- Holds a small camera upright, looking ahead, on a flat-lying ESP32-CAM module, and turns the light of the module's upward flash forward with a piece of reflecting film.
- Datum: the top and front edge of the module's card slot, on the camera's centre line. The slot's lid is 14.7 mm wide and 15 mm long.
- Camera: 8 mm square, lens 9.9 mm up. Its flex, 6 mm wide, rises 0.7 mm ahead of the edge.
- Flash: 3 mm square, centred 11.5 mm to the right (seen from the front, facing the lens) and 14.4 mm ahead, top 1.1 mm below the lid.
- A connector between them, 8.1 mm to each side and 5.2 to 10.9 mm ahead, stands 0.6 mm above the lid.
- A row of soldered pins, 11.4 mm to the same side as the flash and from 6.2 mm ahead to 11.6 mm behind, ends 0.3 mm below the lid's top.
- Fingers: 10 N backward at the top, 10 N sideways at the flash.
- 3,000 a year. The module's layout changes between suppliers.

Because the module's layout varies, I print the holder in PLA: a moved connector costs a file change.

It prints upright without supports. The camera is taped into a recess 8.7 mm wide with a 1.4 mm back wall and a 0.8 mm roof. A foot behind it is bonded to the card slot's lid over about 8.6 x 11.5 mm. A gusset stiffens the wall up to 9 mm. Above it, 10 N at the top gives 58 N mm over 7.7 mm³, or 7.5 MPa across the layers.

An arm 3 mm high goes out sideways, then forward, 5 mm wide, past the connector with 1.5 mm to spare. It ends in a hood over the flash, whose inside slopes at 45 degrees. That slope seats the film, sends the light ahead and is as steep as printing needs. The sideways push bends the arm with 10 x 13.2 = 132 N mm over 12.5 mm³, about 10.5 MPa.

The part in build123d (millimetres):

```python
"""Camera holder. Ahead is -y, and +x is to the right seen from the front. The card slot's top front edge is at y = -3.6, z = 0."""

import math
from build123d import *

LEAD_IN = 0.3
HOLDER_W, HOLDER_H, HOLDER_Y, HOLDER_R = 11.5, 14.8, (-6.2, -2.6), 1.0
RECESS_W, RECESS_H, RECESS_Y = 8.7, 14.0, -4.0  # the roof is four layers thick
HOLDER_FOOT_Y, GUSSET_H, GUSSET_W = 5.0, 9.0, 2.0
ARM_H, ARM_W, ARM_Y = 3.0, 5.0, (-4.6, 2.0)
HOOD_X, HOOD_W, HOOD_H, HOOD_Y, HOOD_WALL = 12.1, 5.5, 5.2, (-20.5, -15.0), 0.8  # its walls are two beads thick
FOIL_ANGLE = 45


def both(x):
    return (-x, x)


def about(middle, size):
    return (middle - size / 2, middle + size / 2)


def block(xs, ys, zs, draft=0.0, mode=Mode.ADD):
    """A block that has these sizes at zs[0] and narrows by draft (or widens, if negative) toward zs[1]."""
    up = 1 if zs[1] > zs[0] else -1
    high = abs(zs[1] - zs[0])
    grow = 2 * high * math.tan(math.radians(max(-draft, 0)))
    start, way = (zs[1], -up) if draft < 0 else (zs[0], up)
    with BuildSketch(Plane((sum(xs) / 2, sum(ys) / 2, start), x_dir=(1, 0, 0), z_dir=(0, 0, way))) as base:
        Rectangle(abs(xs[1] - xs[0]) + grow, abs(ys[1] - ys[0]) + grow)
    extrude(base.sketch, high, taper=abs(draft), mode=mode)


def prism(points, xs, mode=Mode.ADD):
    """An outline of (y, z) points, drawn out between two x."""
    with BuildSketch(Plane.YZ.offset(min(xs))) as outline:
        Polygon(*points, align=None)
    extrude(outline.sketch, abs(xs[1] - xs[0]), dir=(1, 0, 0), mode=mode)


def hood_slope():
    """The reflector's seat in (y, z): from under the hood's roof, down and back to its foot."""
    top = HOOD_H - HOOD_WALL
    return (HOOD_Y[0], top), (HOOD_Y[0] + top / math.tan(math.radians(FOIL_ANGLE)), 0)


with BuildPart() as holder:
    block(both(HOLDER_W / 2), HOLDER_Y, (0, HOLDER_H))
    fillet(holder.faces().sort_by(Axis.Z)[-1].edges().filter_by(Axis.Y), HOLDER_R)
    chamfer(holder.faces().sort_by(Axis.Y)[0].edges().filter_by(lambda e: e.center().Z > 1), LEAD_IN)
    block(both(RECESS_W / 2), (HOLDER_Y[0], RECESS_Y), (0, RECESS_H), mode=Mode.SUBTRACT)
    chamfer(holder.faces().sort_by(Axis.Y)[0].edges().filter_by(Axis.Z).sort_by(Axis.X)[1:3], LEAD_IN)
    # Foot and gusset on the card slot's lid
    block(both(HOLDER_W / 2), (HOLDER_Y[1], HOLDER_FOOT_Y), (0, ARM_H))
    prism([(HOLDER_Y[1], 0), (HOLDER_FOOT_Y - 1, 0), (HOLDER_FOOT_Y - 1, ARM_H), (HOLDER_Y[1], GUSSET_H)], both(GUSSET_W / 2))
    # The arm runs out to the side, then forward to the hood over the flash LED
    inner, outer = about(HOOD_X, ARM_W)
    with BuildSketch() as arm:
        Polygon((HOLDER_W / 2, ARM_Y[0]), (inner, ARM_Y[0]), (inner, HOOD_Y[1]), (outer, HOOD_Y[1]), (outer, ARM_Y[1]), (HOLDER_W / 2, ARM_Y[1]), align=None)
        fillet([v for v in arm.vertices() if v.X > HOLDER_W / 2 + 1 and v.Y > HOOD_Y[1] + 1], 2 * HOLDER_R)
    extrude(amount=ARM_H)
    with BuildPart() as hood:
        block(about(HOOD_X, HOOD_W), HOOD_Y, (0, HOOD_H))
        fillet(hood.faces().sort_by(Axis.Z)[-1].edges().filter_by(Axis.Y), 0.4)
        prism([*hood_slope(), (HOOD_Y[0], 0)], about(HOOD_X, HOOD_W - 2 * HOOD_WALL), Mode.SUBTRACT)

result = holder.part
```
